Needed: 4,000 a year of a part that hangs a gearmotor, with a wheel on its shaft, under a robot's flat deck. The same part should serve left and right. Datum: gearbox axis at its front face.

- Gearbox: 37 mm across, 22 long, behind the face. Six M3 threads, 3 mm deep, on a 31 mm circle; screws must not go deeper. A 12 mm boss, 4 mm high, stands 7 mm off the axis, midway between two threads, and must point straight down.
- Deck: underside 27 mm above the axis, with M3 clearance holes 6.5 and 30.5 mm behind the face, 15 mm to either side.
- Floor: 39.5 mm below the axis. Keep 15 mm clear.
- Wheel: centred 28 mm in front of the face. It brings 8.3 N upward, 6.7 N sideways at the floor and 0.304 N m.
- Indoor use; must not rust.

Two flat faces at right angles, one to the gearbox and one to the deck, make a simple angle. I cut it from 1.5 mm DC01 steel by laser, bend it once and powder coat it.

The thickness suits the shallow threads: an M3 x 4 screw enters 2.5 of the 3 mm. It also carries the load. At the first row of deck holes the moment is 8.3 × 34.5 + 6.7 × 66, about 730 N mm. On 33.2 mm of net width that is 59 MPa, well under yield.

The upright ends in a 20 mm radius round the gearbox axis, which leaves 19.5 mm to the floor. Its 12.4 mm hole, 7 mm below the axis, pilots the boss and admits it only when it points down. The foot is 40 x 40 mm and leaves 7 mm over the gearbox for the screw heads. The part is symmetric, so it fits either side.

The model, in FreeCAD:

```python
"""Motor bracket."""

import math
import FreeCAD as App
import Part
from FreeCAD import Vector

M3_CLEAR = 3.4
FACE_X = 62.5  # gearbox faces from the centre line
SHAFT_DROP = 7  # output shaft below the middle of the gearbox
BRACKET_RISE = 27  # middle of the gearbox to the underside of the deck
BRACKET_T, BRACKET_W, BRACKET_BEND_R = 1.5, 40, 1.5
BRACKET_FOOT, BRACKET_CORNER_R = 40, 3
BOLT_X, BOLT_PITCH = 44, (24, 30)
BOSS_HOLE = 12.4  # pilots the gearbox's boss, and takes it only with the shaft lowest, where the tyres clear the deck
FACE_CIRCLE = 31
FACE_SCREWS = 6


def polar(radius, angle, centre=(0, 0)):
    return (centre[0] + radius * math.cos(math.radians(angle)), centre[1] + radius * math.sin(math.radians(angle)))


def grid(centre, pitch):
    return [(centre[0] + i * pitch[0] / 2, centre[1] + j * pitch[1] / 2) for i in (-1, 1) for j in (-1, 1)]


def edges_at(shape, *points):
    return [e for e in shape.Edges if any(e.CenterOfMass.distanceToPoint(p) < 1e-3 for p in points)]


OUTPUT_AXIS = (0, -SHAFT_DROP)
FACE_HOLES = [polar(FACE_CIRCLE / 2, 360 / FACE_SCREWS * k) for k in range(FACE_SCREWS)]

under, toe = BRACKET_RISE - BRACKET_T, BRACKET_T - BRACKET_FOOT
plate = Part.makeBox(BRACKET_W, BRACKET_RISE, BRACKET_T, Vector(-BRACKET_W / 2, 0, 0))
foot = Part.makeBox(BRACKET_W, BRACKET_T, BRACKET_FOOT, Vector(-BRACKET_W / 2, under, toe))
bracket = plate.fuse(foot).removeSplitter()
bracket = bracket.makeFillet(BRACKET_BEND_R, edges_at(bracket, Vector(0, under, 0)))
bracket = bracket.makeFillet(BRACKET_BEND_R + BRACKET_T, edges_at(bracket, Vector(0, BRACKET_RISE, BRACKET_T)))
corners = [Vector(x, under + BRACKET_T / 2, toe) for x in (-BRACKET_W / 2, BRACKET_W / 2)]
bracket = bracket.makeFillet(BRACKET_CORNER_R, edges_at(bracket, *corners))

# half disc below the plate
disc = Part.makeCylinder(BRACKET_W / 2, BRACKET_T, Vector(0, 0, 0), Vector(0, 0, 1), 180)
disc = disc.rotated(Vector(0, 0, 0), Vector(0, 0, 1), 180)
bracket = bracket.fuse(disc).removeSplitter()

holes = [Part.makeCylinder(BOSS_HOLE / 2, BRACKET_T, Vector(*OUTPUT_AXIS, 0))]
holes += [Part.makeCylinder(M3_CLEAR / 2, BRACKET_T, Vector(x, y, 0)) for x, y in FACE_HOLES]
holes += [
    Part.makeCylinder(M3_CLEAR / 2, BRACKET_T, Vector(x, under, z), Vector(0, 1, 0))
    for z, x in grid((BOLT_X - FACE_X, 0), BOLT_PITCH)
]

result = bracket.cut(holes)
Part.show(result)
```
